- Fork at the end of a robot's forearm. It carries the tilting head and encloses its gears in oil.
- Datum: wrist centre; x forward, y along the tilt axis.
- Forearm joint at x = −235: eight M8 at y, z = (±59, ±71) and (±76, ±54), one 8 mm dowel at z = 66.
- Tilting head: 92 mm wide, on two bearings 100 × 125 × 13 at |y| = 57 to 70, with 115 mm seals inboard.
- Gear in each side, up to 195 mm across, at |y| = 74 to 94.
- Cross shafts at x = −110 in 75 mm sleeves, whose outside is 0.4 mm eccentric to the shaft; an input bearing, 75 mm outside, at x = −173 to −150.
- Mitre gears, up to 69 mm across, go in through these bores and mesh round x = −110.
- A pilot sleeve, 75 mm outside, clamps the input bearing and centres the forearm joint. Its collar, 99 mm across, lies at x = −229 to −223 and is held by six M5 on an 88 mm circle.
- Covers seat at |y| = 97.
- 60 kg payload, 500 N m peak tilt torque; hosed down, radiant heat.
- Every kilogram loads the arm at 1.9 m.
- 1,800 yearly.

Weight at this lever decides for aluminium, at about 0.38 of iron's density. Closed gear rooms, a fork and crossing bores call for cores, so it is sand cast in A356, parted on the middle plane, with 3 mm of stock on machined faces.

The fork is 96 mm wide inside and clears the head by 2 mm a side. Each cheek has a 200 mm room for its gear. Four side pockets give access to the joint's screws, two in each, and their seats are milled flat for washers.

The tilt bearings' seats are bored 0.06 mm under size. Aluminium grows away from a 125 mm steel ring by about 0.05 mm in 40 K, so a ring of full size stays tight when warm. But a ring may be 0.018 mm small and a P7 seat only 0.028 mm under size, and that pair comes about 0.04 mm loose. So the rings must also be set in retaining compound, which the P7 seats allow as they are. To follow the warm aluminium, the loosest ring pulls on the compound with under 5 MPa, and a high-strength grade holds over 10 MPa. Both seats are ground in one holding, since the bearings work as a pair.

The sleeve bores lie 0.4 mm off the shaft line, for eccentric sleeves. Two plugged ways fill and drain the oil.

The part in FreeCAD (millimetres):

```python
"""Wrist housing."""

import math
import FreeCAD as App
import Part
from FreeCAD import Vector

X, Y, Z = Vector(1, 0, 0), Vector(0, 1, 0), Vector(0, 0, 1)
ORIGIN = Vector(0, 0, 0)
FOREARM_L = 960  # axis 3 to the wrist centre
HOUSED, WIDE_HOUSED, WIDE_SEAT = 0.02, 0.06, 100  # off a bearing's seat, which is warmed to take it: N7, and P7 where it is wide
LEAD = 0.5
STOCK = 3
DRAFT, END_DRAFT = 1.5, 1.2
PITCH = {3: 0.5, 4: 0.7, 5: 0.8, 6: 1, 8: 1.25, 10: 1.5, 12: 1.75, 16: 2}
CLEAR = {3: 3.4, 4: 4.5, 5: 5.5, 6: 6.6, 8: 9, 10: 11, 12: 13.5, 16: 17.5}
FINE = 1.5  # pitch of plugs
PLUG_M = 12
PLUG_L = 12
PLUG_SEAT = 19
OILWAY_D = 8
MARK_W = 3
TOOLING_D = 5.5  # the holes by which a casting is screwed to the machine's plate
CARBIDE_POINT = 140


def at(spot, way=Z, spin=0):
    """The placement at spot that looks along way, which is one of the axes."""
    first = Z if abs(way.x) > 0.5 else X
    return App.Placement(spot, App.Rotation(first, way.cross(first), way, "ZXY") * App.Rotation(Z, spin))


def polar(radius, angle):
    return radius * math.cos(math.radians(angle)), radius * math.sin(math.radians(angle))


def moved(spots, by):
    return [spot + by for spot in spots]


def placed(place, spots):
    return [place.multVec(spot) for spot in spots]


def both_sides(half):
    """An outline that is symmetric about its first axis, from its upper half."""
    return half + [(p[0], -p[1], *p[2:]) for p in half[::-1] if p[1]]


def oblong(u0, u1, v0, v1):
    return [(u0, v0), (u1, v0), (u1, v1), (u0, v1)]


def vertices(points):
    """Each corner (u, v, radius) as its point, radius, directions to its neighbours and half the angle between them."""
    found = []
    for before, here, after in zip(points[-1:] + points[:-1], points, points[1:] + points[:1]):
        p, r = Vector(here[0], here[1], 0), here[2] if len(here) > 2 else 0
        a = (Vector(before[0], before[1], 0) - p).normalize()
        b = (Vector(after[0], after[1], 0) - p).normalize()
        found.append((p, r, a, b, math.acos(max(-1, min(1, a.dot(b)))) / 2))
    return found


def corners(points):
    """Each corner (u, v, radius) as the points that draw it: one if sharp, three for an arc."""
    drawn = []
    for p, r, a, b, half in vertices(points):
        if r > 0:
            middle = (a + b).normalize()
            drawn.append([p + a * (r / math.tan(half)), p + middle * (r / math.sin(half) - r), p + b * (r / math.tan(half))])
        else:
            drawn.append([p])
    return drawn


def inset(points, by):
    """The outline with every side moved in, its arcs kept about their centres."""
    area = sum(p[0] * q[1] - q[0] * p[1] for p, q in zip(points, points[1:] + points[:1]))
    stepped = []
    for p, r, a, b, half in vertices(points):
        step = by if a.cross(b).z * area < 0 else -by
        q = p + (a + b).normalize() * (step / math.sin(half))
        stepped.append((q.x, q.y, r - step if r else 0))
    return stepped


def outline(points, plane):
    """The closed wire through the corners, drawn on a plane."""
    drawn = [placed(plane, corner) for corner in corners(points)]
    edges = []
    for corner, following in zip(drawn, drawn[1:] + drawn[:1]):
        if len(corner) == 3:
            edges.append(Part.Arc(*corner).toShape())
        edges.append(Part.LineSegment(corner[-1], following[0]).toShape())
    return Part.Wire(edges)


def prism(wire, by):
    return Part.Face(wire).extrude(by)


def side(y):
    """The plane at y on which points are (x, z)."""
    return App.Placement(Y * y, App.Rotation(X, 90))


def across(x):
    """The plane at x on which points are (y, z)."""
    return App.Placement(X * x, App.Rotation(Y, Z, X, "XYZ"))


def turn(profile, place):
    """Revolves a profile of (diameter, place along the axis, corner)."""
    section = outline([(p[0] / 2, *p[1:]) for p in profile], place * side(0))
    return Part.Face(section).revolve(place.Base, place.Rotation.multVec(Z), 360)


def sleeve(bore, d, z0, z1):
    return [(bore, z0), (d, z0), (d, z1), (bore, z1)]


def drafted(profile, half):
    """Draws a profile on the parting plane into both halves of the mould; profile(plane, by) is its wire, by further in."""
    by = half * math.tan(math.radians(DRAFT))
    return [Part.makeLoft([profile(side(0), 0), profile(side(y), by)], True, True) for y in (half, -half)]


def ridged(spot, way, half):
    """What drafts the stock on an end face both ways from the parting, which lies across y."""
    ridge = STOCK - 1 + half * math.tan(math.radians(END_DRAFT))
    plane = App.Placement(spot - Z * half, App.Rotation(way, Y, way.cross(Y), "XYZ"))
    return prism(outline(both_sides([(ridge, 0), (STOCK - 1, half), (4 * STOCK, half)]), plane), Z * (2 * half))


def cutters(profile, way, spots):
    """What one round feature takes away at each of its spots."""
    return [turn(profile, at(spot, way)) for spot in spots]


def faced(way, spots, d, inner=0):
    return cutters(sleeve(inner, d, 0, 2 * STOCK), way, spots)


def spot_faced(way, spots, d):
    """The seat of a washer or a plug's collar."""
    return cutters(sleeve(0, d, 0, 2 * STOCK), way, spots)


def planed(way, rim, width):
    """A flat joint face, width wide along the closed line rim."""
    plane, r = at(rim[0], way), width / 2
    flat = placed(plane.inverse(), rim)
    us, vs = [p.x for p in flat], [p.y for p in flat]
    return [prism(outline(oblong(min(us) - r, max(us) + r, min(vs) - r, max(vs) + r), plane), way * (2 * STOCK))]


def bored(way, spots, d, depth):
    """A seat to grade 7 with a lead-in."""
    return cutters([(0, 0), (d + 2 * LEAD, 0), (d, -LEAD), (d, -depth), (0, -depth)], way, spots)


def sunk(way, spots, d, depth):
    return cutters(sleeve(0, d, -depth, 0), way, spots)


def slotted(way, ends, width, depth):
    a, b = ends
    along = (b - a).normalize() * (width / 2)
    aside = way.cross(along)
    stadium = Part.Wire([
        Part.LineSegment(a - aside, b - aside).toShape(),
        Part.Arc(b - aside, b + along, b + aside).toShape(),
        Part.LineSegment(b + aside, a + aside).toShape(),
        Part.Arc(a + aside, a - along, a - aside).toShape(),
    ])
    return [prism(stadium, way * -depth)]


def holes(way, spots, d, depth, core, deep):
    """Holes of which core and deep are the diameter and depth of what is drilled first."""
    over = 1
    point = core / 2 * math.tan(math.radians(90 - CARBIDE_POINT / 2))
    below = [(core, -depth), (core, -deep)] if core < d else []
    return cutters([(0, over), (d, over), (d, -depth), *below, (0, -deep - point)], way, spots)


def drilled(way, spots, d, depth):
    return holes(way, spots, d, depth, d, depth)


def reamed(way, spots, d, depth):
    return holes(way, spots, d, depth, d - 0.2, depth + 1)


def tapped(way, spots, m, depth, pitch=0):
    pitch = pitch or PITCH[m]
    return holes(way, spots, m, depth, m - pitch, depth + 2 * pitch)


class Gear:
    def __init__(self, module, teeth, shift):
        self.module, self.teeth, self.shift = module, teeth, shift


CHEEK_PINION, CHEEK_WHEEL = Gear(2, 14, 0.3), Gear(2, 96, -0.3)


def pitch_d(gear):
    return gear.module * gear.teeth


def centres(pinion, wheel):
    return (pitch_d(pinion) + pitch_d(wheel)) / 2


class Size:
    def __init__(self, bore, d, width):
        self.bore, self.d, self.width = bore, d, width


B3009, B71820 = Size(45, 75, 23), Size(100, 125, 13)  # angular-contact bearings of two rows and of one
TILT_SEAL = Size(100, 115, 8)


def housed(size):
    return size.d - (WIDE_HOUSED if size.d > WIDE_SEAT else HOUSED)


TUBE_FRONT = 725
CHEEK_Y = 97
OCTAGON = both_sides([(CHEEK_Y, 49, 12), (60, 87, 12), (0, 88.5, 0), (-60, 87, 12), (-CHEEK_Y, 49, 12)])
WRIST_BOLTS = [Vector(0, s * y, t * z) for s in (-1, 1) for t in (-1, 1) for y, z in ((59, 71), (76, 54))]
WRIST_DOWEL = Vector(0, 0, 66)
WRIST_BORE = housed(B3009)
WRIST_FACE, WRIST_FLANGE_T, WRIST_HALF = TUBE_FRONT - FOREARM_L, 18, 88
CROSS_X = -centres(CHEEK_PINION, CHEEK_WHEEL)
CHEEK_R = 112
LOBE_R = 49
FORK_HALF = 48
TILT_BEARING_Y = 57
CHEEK_FLOOR = TILT_BEARING_Y + B71820.width
MITRE_SEAT = 40
INPUT_END = MITRE_SEAT + B3009.width
THROAT_D, THROAT_CORE = 70.5, 64.5  # the bored way that the large mitres pass and run in
CROSS_BORE = 75
CROSS_THROW = 0.4
CROSS_FLOOR = MITRE_SEAT - 3
LID_HOLES = [Vector(*polar(CHEEK_R - 6.5, angle), 0) for angle in range(-120, 121, 40)] + [Vector(x, s * z, 0) for x, z in ((-104, 53), (-146, 23)) for s in (-1, 1)]
LIDS_AT = [at(way * CHEEK_Y, way) for way in (-Y, Y)]
WRIST_PLUGS = [Vector(-180, STOCK - WRIST_HALF, 8), Vector(-198, STOCK - WRIST_HALF, -18)]
POCKET_Y, WRIST_SEAT = 50, WRIST_FACE + WRIST_FLANGE_T - 2
COLLAR_D = 99
COLLAR_Z = 50
COLLAR_GAP = 0.5
COLLAR_SCREWS = [Vector(*polar(88 / 2, 360 * k / 6), 0) for k in range(6)]
COLLAR_FLOOR = CROSS_X - INPUT_END - COLLAR_Z + COLLAR_GAP
TILT_SEATS = [bored(way, [way * CHEEK_FLOOR], housed(B71820), B71820.width) for way in (-Y, Y)]
WRIST_TOOLING = [drilled(way, [Vector(x, 0, z) + way * POCKET_Y for x in (-196, -172) for z in (-66, 66)], TOOLING_D, POCKET_Y + 1) for way in (-Y, Y)]
WRIST_HOLES = [drilled(-Y, WRIST_PLUGS, OILWAY_D, WRIST_HALF - 29), drilled(X, [Vector(CHEEK_R + 1, -FORK_HALF - 5, 0)], MARK_W, 1.5)]
WRIST_CUTS = [
    faced(-X, [X * WRIST_FACE], 226, 58),
    sunk(-X, [X * WRIST_FACE], COLLAR_D + 1, COLLAR_FLOOR - WRIST_FACE),
    bored(-X, [X * COLLAR_FLOOR], WRIST_BORE, CROSS_X - MITRE_SEAT - COLLAR_FLOOR),
    tapped(-X, placed(at(X * COLLAR_FLOOR, -X), COLLAR_SCREWS), 5, 11.5),
    sunk(-X, [X * (CROSS_X - MITRE_SEAT)], THROAT_D, 11),
    drilled(-X, moved(WRIST_BOLTS, X * WRIST_FACE), CLEAR[8], WRIST_FLANGE_T + 1),
    reamed(-X, [WRIST_DOWEL + X * WRIST_FACE], 8, 11),
    spot_faced(-Y, WRIST_PLUGS, PLUG_SEAT),
    tapped(-Y, WRIST_PLUGS, PLUG_M, PLUG_L + 3, FINE),
]
for out, lid, tilt_seat in zip((-Y, Y), LIDS_AT, TILT_SEATS):
    rim = [Vector(*polar(CHEEK_R - 2, angle), 0) for angle in range(-120, 121, 30)]
    rim += [Vector(-100, 52, 0), Vector(-150, 28, 0), Vector(-150, -28, 0), Vector(-100, -52, 0)]
    WRIST_CUTS += [
        planed(out, placed(lid, rim), 50),
        faced(out, [out * CHEEK_FLOOR], B71820.d + 18, 96),
        tilt_seat,
        bored(out, [out * TILT_BEARING_Y], TILT_SEAL.d, TILT_BEARING_Y - FORK_HALF + 1),
        bored(out, placed(lid, [Vector(CROSS_X, CROSS_THROW, 0)]), CROSS_BORE, CHEEK_Y - CROSS_FLOOR),
        sunk(out, [X * CROSS_X + out * CROSS_FLOOR], THROAT_D, 17),
        *[slotted(out, [Vector(WRIST_SEAT + 6, 0, s * z) + out * CHEEK_Y for z in (46, 90)], 12, CHEEK_Y - POCKET_Y - LEAD) for s in (-1, 1)],  # seats of the washers
        tapped(out, placed(lid, LID_HOLES), 5, 11),
    ]


def cheek(plane, grow=0):
    """The outline round the large wheel and its pinion."""
    lean = math.degrees(math.asin((CHEEK_R - LOBE_R) / -CROSS_X))
    (ax, az), (bx, bz) = polar(CHEEK_R + grow, 90 + lean), polar(LOBE_R + grow, 90 + lean)
    a0, a1, a2, b0, b1, b2 = placed(plane, [
        Vector(ax, -az, 0), Vector(CHEEK_R + grow, 0, 0), Vector(ax, az, 0),
        Vector(CROSS_X + bx, bz, 0), Vector(CROSS_X - LOBE_R - grow, 0, 0), Vector(CROSS_X + bx, -bz, 0),
    ])
    return Part.Wire([
        Part.Arc(a0, a1, a2).toShape(),
        Part.LineSegment(a2, b0).toShape(),
        Part.Arc(b0, b1, b2).toShape(),
        Part.LineSegment(b2, a0).toShape(),
    ])


def wrist_housing_skin():
    seat = WRIST_FACE + WRIST_FLANGE_T
    flange = prism(outline(OCTAGON, across(WRIST_FACE - 6)), X * (WRIST_FLANGE_T + 12))
    flange = flange.cut(ridged(X * WRIST_FACE, -X, 120))
    flange = flange.cut(ridged(X * (seat - 2), X, 120))
    body = both_sides([(WRIST_FACE + 4, 80, 5), (-160, 78, 40), (-104, 70, 20), (-60, 70, 5)])
    halves = drafted(lambda plane, by: outline(inset(body, by), plane), WRIST_HALF)
    halves += drafted(lambda plane, by: cheek(plane, 2.5 - by), CHEEK_Y + STOCK)
    return flange.multiFuse(halves).removeSplitter()


def wrist_housing_cores():
    seat, top = WRIST_FACE + WRIST_FLANGE_T, CHEEK_Y + STOCK
    fork = both_sides([(-57.5, 0, 6), (-96.5, 55, 10), (-123, 55, 6), (-150, 95), (-90, 135), (135, 135)])
    core = prism(outline(fork, side(-FORK_HALF)), Y * (2 * FORK_HALF))  # the fork
    turned = [turn([(0, WRIST_FACE - 42), (THROAT_CORE, WRIST_FACE - 40), (THROAT_CORE, CROSS_X - 34), (THROAT_D + 3, CROSS_X - 31), (THROAT_D + 3, CROSS_X - 18), (50, CROSS_X), (0, CROSS_X)], at(ORIGIN, X, 90))]
    for way in (-Y, Y):
        turned.append(turn([(0, 0), (TILT_SEAL.d - 2 * STOCK, 0), (TILT_SEAL.d - 2 * STOCK, CHEEK_FLOOR + 2), (140, CHEEK_FLOOR + 2), (146, FORK_HALF + 10, 4), (199, FORK_HALF + 10, 4), (200, top), (197, top + 30), (0, top + 30)], at(ORIGIN, way, 180)))
    turned.append(turn([(0, -top - 28), (THROAT_CORE - 3, -top - 28), (THROAT_CORE, -top), (THROAT_CORE, top), (THROAT_CORE - 3, top + 28), (0, top + 28)], at(X * CROSS_X, Y)))
    core = core.multiFuse(turned).removeSplitter()
    pockets = []
    for s in (-1, 1):
        for t in (-1, 1):
            # room for two bolts
            pocket = outline([(seat, t * 44), (-176, t * 44, 12), (-146, t * 92), (seat, t * 92)], side(s * POCKET_Y))
            pockets.append(prism(pocket, Y * (s * 55)))
    return [core, *pockets]


skin = wrist_housing_skin()
cores = wrist_housing_cores()
cuts = WRIST_CUTS + WRIST_HOLES + WRIST_TOOLING

piece = skin
for core in cores:
    piece = piece.cut(core)
for tools in cuts:
    piece = piece.cut(tools)

result = piece.removeSplitter()
Part.show(result)
```
